Design the piece that links shaft, magnet ring and propeller in an outrunner motor for a quadcopter. Heights are from the motor's mounting face.

The shaft's seat is 5.535 mm across, and its collar supports this piece at 15.4 mm. The steel ring, 31.6 mm inside and 33.6 mm outside, ends at 14.2 mm and must run true within 0.01 mm. Inside it sit 14 magnets, each 5 mm wide and 1.4 mm thick, with their tops at 13 mm; they need even spacing. The stator is 28 mm across, and its coils reach 14.8 mm. The propeller's plastic hub, 13 mm across, sits at 19.5 mm under a nut and mustn't slip.

Torque is 0.33 N·m at 20,000 rpm. The coils need a flow of air. 12,000 a year.

Running true matters most at 20,000 rpm. The spigot for the ring and the shaft's bore are therefore turned in one chucking, from 7075-T6 aluminium; the rest is milled, and the cap is anodised.

The spigot is 31.58 mm, which centres the ring within 0.01 mm. The bore is reamed to 5.5 mm, a 0.035 mm press on the shaft.

Fourteen notches, 5.2 mm wide, are cut into the spigot's lower edge. Their roofs stop the magnets at 13 mm, and the teeth between them set the spacing, so no jig is needed.

Six windows let air out over the coils. The spokes between them are 2.4 mm wide and at least 1.9 mm thick. Each carries 0.33 N·m / (6 x 10.6 mm) = 5.2 N, about 9 MPa in bending. The underside clears the coils by 0.6 mm.

Twelve V-grooves, 0.4 mm deep, cross the 13 mm seat, and the plastic hub beds into them.

The model, in build123d:

```python
"""Bell cap."""

import math
from build123d import *

LEAD_IN = 0.3
BELL_D, RING_BORE, RING_Z = 33.6, 31.6, (5.5, 14.2)
CAP_TOP, CAP_SHOULDER, CAP_UNDER = 17, 2.4, 15.4
SEAT_D, SEAT_Z = 13, 19.5
SERRATIONS, SERRATION_DEPTH = 12, 0.4  # the propeller's hub beds into these
SPIGOT_BORE = 29.2
SPIGOT_Z = 11.5
SPIGOT_PLAY = 0.02  # centres the flux ring within 0.01
VENTS, VENT_R, SPOKE_W, VENT_CORNER = 6, (7.4, 13.8), 2.4, 1.5
STATOR_Z = (6, 13)
MAGNETS = 14
MAGNET_W = 5
MAGNET_PLAY = 0.2
CAP_BORE = 5.5
DOWN = (Align.CENTER, Align.CENTER, Align.MAX)


def rounded(corners):
    """A flat face through corners (x, y, radius)."""
    if sum(a[0] * b[1] - a[1] * b[0] for a, b in zip(corners, corners[1:] + corners[:1])) < 0:
        corners = corners[::-1]
    arcs = []
    for before, (x, y, r), after in zip(corners[-1:] + corners[:-1], corners, corners[1:] + corners[:1]):
        at = Vector(x, y)
        a, b = ((Vector(*p[:2]) - at).normalized() for p in (before, after))
        half = math.acos(a.dot(b)) / 2
        arcs.append((at + a * (r / math.tan(half)), at + (a + b).normalized() * (r / math.sin(half) - r), at + b * (r / math.tan(half)), r))
    edges = []
    for (start, middle, end, r), following in zip(arcs, arcs[1:] + arcs[:1]):
        edges += [Edge.make_three_point_arc(start, middle, end)] if r else []
        edges.append(Edge.make_line(end, following[0]))
    return Face(Wire(edges))


def vent():
    """One window between two spokes of the bell, centred on +x."""
    with BuildSketch(mode=Mode.PRIVATE) as window:
        Circle(VENT_R[1])
        Circle(VENT_R[0], mode=Mode.SUBTRACT)
        apex, slope = SPOKE_W / 2 / math.sin(math.pi / VENTS), math.tan(math.pi / VENTS)
        Polygon((apex, 0), (apex + BELL_D, -BELL_D * slope), (apex + BELL_D, BELL_D * slope), align=None, mode=Mode.INTERSECT)
        fillet(window.vertices().filter_by(lambda v: abs(v.Y) > 0.1), VENT_CORNER)
    return window.sketch


def cap_section():
    r, spigot, bore, c = BELL_D / 2, (RING_BORE - SPIGOT_PLAY) / 2, CAP_BORE / 2, LEAD_IN
    return [(bore + c, CAP_UNDER, 0), (SPIGOT_BORE / 2, CAP_UNDER, 0.5), (SPIGOT_BORE / 2, SPIGOT_Z, 0), (spigot - c, SPIGOT_Z, 0), (spigot, SPIGOT_Z + c, 0),
            (spigot, RING_Z[1], 0), (r, RING_Z[1], 0), (r, CAP_TOP, CAP_SHOULDER), (SEAT_D / 2 + 1, CAP_TOP + 1, 1), (SEAT_D / 2, SEAT_Z, 0), (bore, SEAT_Z, 0), (bore, CAP_UNDER + c, 0)]


with BuildPart() as cap:
    revolve(Plane.XZ * rounded(cap_section()), Axis.Z)
    with BuildSketch(Plane.XY.offset(CAP_UNDER)):
        with PolarLocations(0, VENTS):
            add(vent())
    extrude(amount=SEAT_Z, mode=Mode.SUBTRACT)
    with Locations((0, 0, STATOR_Z[1])):
        with PolarLocations(RING_BORE / 2, MAGNETS):
            Box(6, MAGNET_W + MAGNET_PLAY, 3, align=DOWN, mode=Mode.SUBTRACT)  # the teeth between these notches space the magnets
    with Locations((0, 0, SEAT_Z)):
        with PolarLocations(SEAT_D / 2, SERRATIONS):
            Box(SEAT_D - 4, SERRATION_DEPTH * math.sqrt(2), SERRATION_DEPTH * math.sqrt(2), rotation=(45, 0, 0), mode=Mode.SUBTRACT)

result = cap.part
```
